Two screw wells in a white side pod need a dark cover that a cat can't hook off. Datum: the pod's flat outer face, at its centre; u along the robot, v up, z outward.

The wells are 4.9 mm across, at u = ±6.5, v = -2. The face is 57.5 × 18.5 mm, with rounded edges. It has two windows, u = 10.4 to 13.05 on each side, v = -6.25 to 0.75. Behind each, a catch faces inward at z = -9.8, starting from u = 13.15. The floor is 20.5 below the centre; keep 7 mm of it free. Outward there is room to z = 4.

Take 10 N for a claw under one edge. It is pushed on once, after the screws, and needn't come off whole. Each robot has two, so 60,000 a year.

Since the cover never has to come off whole, its barbs can be square: a pull seats them and doesn't slide them free. ABS is stiff and cheap enough to replace after a repair.

The plate is 25.8 mm wide, 14.5 high and 2.4 thick, and reaches 2 mm above the centre, so it covers both wells. It hangs about 3 mm below the pod's face and ends 8 mm over the floor. A 0.4 mm chamfer runs round the front edge, and four shallow grooves cross the plate.

Each leg is 1.5 mm thick and 10 long to its barb. It bends 0.65 mm on entry: 1.5 × 1.5 × 0.65 / 10² = 1.5% strain, fit for a single fitting. A claw's 10 N under the lower edge pries with 10 × 14.5 / 4.75 = 31 N; even on one leg that is about 21 MPa, half of what ABS bears.

The barbs point beyond the plate's ends, so the injection mould can open straight, without slides. Toward their roots the legs lean in by 10 × tan 0.6° = 0.1 mm; a plate with straight ends at u = ±13 would overhang them there, and the mould would catch. So the plate's ends start flush with the legs, at u = ±12.9, and all its edges lean in by 0.6° from the back to the front. That leaves a slit of 13.05 − 12.9 = 0.15 mm at each window.

CAD program (FreeCAD, mm):

```python
"""Pod clip. Covers the pod's screws; its barbs are square, so that no claw pulls it off."""

import math
import FreeCAD as App
import Part
from FreeCAD import Vector

SIDES = (1, -1)  # the plate's two ends
RIB_DRAFT, SHUT_OFF = 0.6, 3  # the last where a mould's cavity shuts on its core
RIB_SLOPE, SHUT_SLOPE = (math.tan(math.radians(angle)) for angle in (RIB_DRAFT, SHUT_OFF))
BARB = 0.7
BARB_LENGTH = 2.4
STOUT_LEG = 1.5
BADGE_X, BADGE_GROOVES = 13, (-10.3, -8.3, 8.3, 10.3)  # the legs' outer faces at their barbs, and the middles of the plate's grooves
POD_CLIP_Z, POD_CLIP_T = (-12.5, 2), 2.4
POD_LEG_Z, POD_CATCH = (-6, 0.5), 10


def outline(points):
    return Part.makePolygon(points + points[:1])


def plate_outline(x, z):
    """The plate's outline at height z: it narrows toward the top, and two of its corners are cut."""
    inset = z * RIB_SLOPE
    x -= inset
    y0, y1 = POD_CLIP_Z[0] + inset, POD_CLIP_Z[1] - inset
    corner = 1.2 - inset * (2 - math.sqrt(2))
    points = [(-x, y0), (x, y0), (x, y1 - corner), (x - corner, y1), (corner - x, y1), (-x, y1 - corner)]
    return outline([Vector(px, py, z) for px, py in points])


def leg_flanks(root, catch, middle, width):
    """The wedge between a snap leg's flanks. They lean as a shut-off, since the steel behind its barb goes on from them"""
    half = width / 2 + (root - catch) * RIB_SLOPE
    ends = [(half - (root - z) * SHUT_SLOPE, z) for z in (root + 2, catch - 2 * BARB_LENGTH)]
    points = [Vector(0, middle - w, z) for w, z in ends] + [Vector(0, middle + w, z) for w, z in ends[::-1]]
    return Part.Face(outline(points)).extrude(Vector(100, 0, 0))


def snap_leg(face, root, catch, middle, width, turn, t):
    """A snap leg that hangs along z from root: its outer face lies at x = face, and its barb points to +x beyond the catch. It is then turned about z."""
    on, lean = math.copysign(1, catch - root), abs(catch - root) * RIB_SLOPE
    tip = catch + on * BARB_LENGTH
    section = [(face - t - lean, root), (face - lean, root), (face, catch), (face + BARB, catch), (face + BARB, catch + on * 0.4), (face - 0.4, tip), (face - t + 0.1, tip)]
    leg = Part.Face(outline([Vector(x, middle - width, z) for x, z in section])).extrude(Vector(0, 2 * width, 0))
    return leg.common(leg_flanks(root, catch, middle, width)).rotated(Vector(0, 0, 0), Vector(0, 0, 1), turn)


low, high = POD_LEG_Z
plate_x = BADGE_X - POD_CATCH * RIB_SLOPE  # the plate's ends are flush with the legs' roots, so that the mould opens straight
clip = Part.makeLoft([plate_outline(plate_x, 0), plate_outline(plate_x, POD_CLIP_T)], True, True)
clip = clip.makeChamfer(0.4, [e for e in clip.Edges if e.CenterOfMass.z > POD_CLIP_T - 0.01])
clip = clip.cut([Part.makeBox(1, 30, 1, Vector(x - 0.5, -15, POD_CLIP_T - 0.5)) for x in BADGE_GROOVES])
legs = [snap_leg(BADGE_X, 0, -POD_CATCH, s * (low + high) / 2, high - low, 90 - 90 * s, STOUT_LEG) for s in SIDES]

result = clip.multiFuse(legs).removeSplitter()
Part.show(result)
```
